One piece has to hold the lamps' circuit board, a camera and a sensor behind a robot's visor, and keep lamp light out of the camera. All positions are from the middle of the ball-shaped head.

The visor's inside is a sphere of 119.7 mm radius, and the piece is fixed to it. The eye lenses have 25 mm flanges. They sit 42 mm to each side and 8 mm down, and point outward from the middle. The camera barrel is 8.9 x 20 mm, 8 mm down, with its window 120.7 mm forward. The sensor barrel is 7.9 x 20 mm, 42 mm up, with its window 113.5 mm forward.

The board is 112 x 40 mm, centred 8 mm down, with its front face 89 mm forward. It takes four 2.9 mm tapping screws on 40 x 28 mm. Everything must pass an opening of 128 x 108 mm, centred 2 mm down. 300 a year.

Four tubes of different lengths, all ending on a sphere, would need a costly mould. Printed in PA12 powder they need none, and black nylon stops stray light.

A 3 mm back plate, 92 mm forward, joins them. Each eye has a tube of 32 mm outside and 28 mm inside, which clears the lens flange by at least 1 mm. Its axis is 41 mm from the middle and not 42, because the lens leans inward towards its back.

Camera and sensor have bores of 9 and 8 mm with 2.5 mm walls, and are held along most of their length. The barrels have only 0.1 mm of play, and a bore printed in powder can come out about 0.3 mm too small. Both bores are therefore reamed through with 9 and 8 mm reamers after printing. One that comes out 0.3 mm too large leaves 0.4 mm of play, which the adhesive round the barrel fills.

All front ends are cut to a radius of 119.55 mm, which leaves 0.15 mm for adhesive on the visor. Four 7 mm posts stand 3 mm behind the plate to set the board's distance. Their 2.3 mm pilot holes take the screws.

The model, in CadQuery:

```python
"""Eye bracket. Back plate with a light tube for each eye and a holder for camera and sensor, all ending on the visor."""

import cadquery as cq

SIDES = (1, -1)
PILOT = 2.3
HEAD_R = 122
VISOR_T = 2.3
VISOR_R = HEAD_R - VISOR_T
GLUE_LINE = 0.15
EYE_Z = -8
CAMERA_D = 9
SENSOR_Z = 42
SENSOR_D = 8
EYE_PLATE_Y, EYE_PLATE_T, EYE_BOSS, EYE_BOARD, EYE_SCREWS = -92, 3, 3, (112, 40), (40, 28)
EYE_TUBE = 32
EYE_TUBE_WALL = 2
EYE_LAMP_X = 41
FACE = cq.Plane(origin=(0, EYE_PLATE_Y, 0), xDir=(1, 0, 0), normal=(0, -1, 0))

barrels = (((0, EYE_Z), CAMERA_D), ((0, SENSOR_Z), SENSOR_D))  # both bores are reamed to these diameters after printing
lamps = [(s * EYE_LAMP_X, EYE_Z) for s in SIDES]

part = (
    cq.Workplane(FACE)
    .center(0, EYE_Z)
    .rect(2 * EYE_LAMP_X + EYE_TUBE + 2, EYE_BOARD[1])
    .extrude(EYE_PLATE_T)
    .edges("|Y")
    .fillet(8)
)
holder = (
    cq.Workplane(FACE)
    .center(0, (EYE_Z + SENSOR_Z) / 2)
    .slot2D(SENSOR_Z - EYE_Z + CAMERA_D + 8, CAMERA_D + 8, 90)
    .extrude(EYE_PLATE_T)
)
part = part.union(holder)

for at, d in [(at, EYE_TUBE) for at in lamps] + [(at, d + 2 * EYE_TUBE_WALL + 1) for at, d in barrels]:
    part = part.union(cq.Workplane(FACE).moveTo(*at).circle(d / 2).extrude(HEAD_R))

bosses = (
    cq.Workplane(FACE)
    .workplane(offset=-EYE_BOSS)
    .center(0, EYE_Z)
    .rarray(*EYE_SCREWS, 2, 2)
    .circle(3.5)
    .extrude(EYE_BOSS + 2 * EYE_PLATE_T)
)
part = part.union(bosses)

for at, d in [(at, EYE_TUBE - 2 * EYE_TUBE_WALL) for at in lamps] + list(barrels):
    part = part.cut(cq.Workplane(FACE).moveTo(*at).circle(d / 2).extrude(HEAD_R, both=True))
pilots = (
    cq.Workplane(FACE)
    .center(0, EYE_Z)
    .rarray(*EYE_SCREWS, 2, 2)
    .circle(PILOT / 2)
    .extrude(HEAD_R, both=True)
)
part = part.cut(pilots)

result = part.intersect(cq.Workplane("XY").sphere(VISOR_R - GLUE_LINE))
```
